An outlet on a power duct has a sliding shutter. If a tap box is pushed on while the shutter is closed, this part must strike the shutter and hold the box off.

Measured from the underside of the box floor and the outside of its front wall:

- The box's live pins touch the bars in the last 22 mm before home, when the floor lies on the duct's face. The stop must act before that.
- The closed shutter lies level with the duct's face, in a strip 35 to 45 mm in front of the wall. Opening it leaves that space free.
- The floor is 1.5 mm steel, flat from 3 mm behind the front. Two 4 mm rivets are available, 14 and 27 behind it.
- The box may rest its whole weight, 120 N, on the tip.
- Indoors; 3,000 a year, one in each box.

The tip has to sit in front of the wall and more than 22 mm below the floor, while the rivets sit behind the wall. A strip with one bend joins the two.

It is 4 mm S235, 14 mm wide, laser cut, bent and zinc plated. The foot lies flat under the floor and runs on level past the wall. At the shutter's space the strip turns straight down, 38 to 42 mm in front of the wall, and ends 26 mm below the floor. The box therefore stops 4 mm before the pins can touch.

With the shutter open, only the space 35 to 45 mm in front of the wall is free, and the drop goes down in the middle of it with 3 mm to spare on either side. A strip that slopes down from the wall at 35° is still 23 mm below the floor where that space begins, so it lands on the duct's face 23 mm before home and the pins never reach the bars.

The foot and its rivet heads lie 4 + 2.4 = 6.4 mm below the floor, and on a plain face they would keep the box that far from home. Before this part is made, the duct's face must therefore get a groove under the strip: 18 mm wide and 7 mm deep, from the shutter's space back to 37 mm behind the wall, and closed at the bottom so that it opens no way to the bars.

With 120 N on the front edge of the tip, the lever back to the flat floor is 45 mm: 120 × 45/(14 × 4²/6) = 145 MPa, against a yield of 235. At 3 mm thick the same load would give 257 MPa and bend it.

Two rivet holes of 4.2 mm in line keep it from turning.

The model, in CadQuery:

```python
"""Shutter finger."""

import cadquery as cq

STRAP = 4
SHUTTER_RIVETS = (14, 27)
TIP = (-40, -26)  # in the middle of the shutter's space; it lands 4 before the pins touch

# the strap runs level to the shutter's space and drops straight into it
outer = (TIP[0] - STRAP / 2, 0)
inner = (TIP[0] + STRAP / 2, -STRAP)

finger = (
    cq.Workplane("YZ")
    .polyline([
        (SHUTTER_RIVETS[1] + 8, 0),
        outer,
        (outer[0], TIP[1]),
        (inner[0], TIP[1]),
        inner,
        (SHUTTER_RIVETS[1] + 8, -STRAP),
    ])
    .close()
    .extrude(7, both=True)
)

# the inside radius of the bend is the sheet thickness
finger = finger.edges(cq.selectors.NearestToPointSelector((0, *outer))).fillet(2 * STRAP)
finger = finger.edges(cq.selectors.NearestToPointSelector((0, *inner))).fillet(STRAP)

finger = (
    finger.copyWorkplane(cq.Workplane("XY"))
    .pushPoints([(0, y) for y in SHUTTER_RIVETS])
    .hole(2 * 2.1)
)

result = finger
```
